Two small brackets hold the lower edge of the robot's rear skirt to the steel plate behind it. Please draw one that fits both places; 1,000 a year.

The plate's face is upright, 34 mm behind the skirt's outer face. The skirt's bottom edge turns in toward the plate and slopes down by 3° on the way. Your part lies flat on its upper side, which is 3.5 mm above the outer surface. An M4 screw comes up through the skirt 15.5 mm behind the outer face, and there is no room to hold a nut. Inside the skirt, the corner between wall and bottom edge is rounded out to about 8 mm behind the outer face.

A foot or hand may load the edge with 250 N up or down, shared by the two. Floor dust and wet mopping occur.

A flat tongue is enough: 20 mm wide, 25.4 mm long, cut by laser from 4.76 mm S235 and welded to the plate along its inner end. The thickness gives M4 nearly seven turns of thread, so no nut is needed.

From the hole it runs 18.1 mm to the plate. That length allows for the 3° tilt: one edge of the square end touches the plate and the other stands 0.25 mm off, which the weld fills. Toward the skirt it runs only 7.3 mm past the hole and ends 8.4 mm behind the outer face, just short of the rounded corner.

Pushed down, the skirt hangs on the screw: half of 250 N on the 18.1 mm lever is 2.3 N m at the weld, or 30 MPa in the tongue. Pushed up, it can bear on the tongue's front end, 25.4 mm from the weld: 3.2 N m and 42 MPa, still far below the 235 MPa at which S235 yields. It is powder coated with the frame, the thread masked.

The part in CadQuery (millimetres):

```python
"""End lug. The origin is the middle of the M4 hole, in the underside; y runs toward the plate, and z up, square to the skirt's sloping edge."""

from math import radians, tan
import cadquery as cq

LENGTH = 890
SWELL = 19  # the skirt's outer face lies this far inside half the robot's length
HALF_L = LENGTH / 2 - SWELL
WALL = 3.5
SKIRT_DRAFT = 3
STAY_IN = 15.5
LUG = (20, 14.6)
PLATE = 4.76
TUB_X = 392

reach = HALF_L - TUB_X - STAY_IN - (WALL + PLATE) * tan(radians(SKIRT_DRAFT))
lug = (
    cq.Workplane("XY", origin=(0, -LUG[1] / 2, 0))
    .box(LUG[0], LUG[1] / 2 + reach, PLATE, centered=(True, False, False))
    .faces("<Z")
    .workplane(origin=(0, 0, 0))
    .hole(2 * 2)
)

result = lug
```
